The electronics at the rear of a servo motor sit under a plastic cover, and this part seals its joint to IP65.
1. It lies in a round aluminium recess, 53.1 mm diameter and 1.7 mm deep. The cover's rim, 52.8 mm outside, enters by 0.5 mm and stops hard, which leaves 1.2 mm.
2. Four M2.5 screws pass through on a 44 mm circle, at 45°, 135°, 225° and 300°. Their wells are open to the outside. A 7.4 mm tower round each presses on the seal.
3. Two ears of a neighbouring part reach 23.1 mm from the centre, at 0° and 190°.
4. The aluminium may reach 110 °C, and oil mist is possible.
5. 50,000 a year.

Heat and oil point to FKM. The part is flat, so one stroke of a steel-rule die cuts it from sheet and no mould is needed.

Sheet 1.5 mm thick is squeezed to the fixed 1.2 mm, which is 20%. The ring is 53 mm outside, so it drops into the recess and is centred by it. Its bore is 46.6 mm, which clears the ears by 0.2 mm.

Water can enter along the screws as well as round the rim. The ring therefore widens into 9.2 mm eyes at the four screws. Each eye extends at least 0.8 mm beyond its tower and has a 3 mm hole. The eyes run into the ring with 1.5 mm radii. With the uneven fourth screw, all four holes match in one position only and with one face up, but the round recess does not enforce this. Laid upside down, the gasket still drops in and three holes match; the fourth screw then passes just inside the bore, unsealed, and its well lets water in. Before the cover goes on, each of the four threads must therefore show through a hole of the gasket.

The model, in build123d:

```python
"""Cover gasket."""

import functools
import math
from build123d import *

RECESS_D = 53.1
COVER_SCREW_CIRCLE, COVER_SCREW_ANGLES = 44, (45, 135, 225, 300)  # one is set aside, so that the cover fits one way
GASKET_T = 1.5
GASKET_ID, GASKET_EYE, GASKET_HOLE = 46.6, 9.2, 3


def polar(radius, degrees):
    return radius * math.cos(math.radians(degrees)), radius * math.sin(math.radians(degrees))


COVER_SCREWS = [polar(COVER_SCREW_CIRCLE / 2, a) for a in COVER_SCREW_ANGLES]


@functools.cache
def cover_gasket_sheet():
    with BuildSketch() as sheet:
        Circle(RECESS_D / 2 - 0.05)
        Circle(GASKET_ID / 2, mode=Mode.SUBTRACT)
        with Locations(*COVER_SCREWS):
            Circle(GASKET_EYE / 2)
        Circle(RECESS_D / 2 - 0.05, mode=Mode.INTERSECT)
        fillet(sheet.vertices().filter_by(lambda v: abs(math.hypot(v.X, v.Y) - GASKET_ID / 2) < 0.01 and abs(v.Y) > 1), 1.5)
        with Locations(*COVER_SCREWS):
            Circle(GASKET_HOLE / 2, mode=Mode.SUBTRACT)
    return sheet.sketch


with BuildPart() as gasket:
    extrude(cover_gasket_sheet(), amount=GASKET_T)

result = gasket.part
```
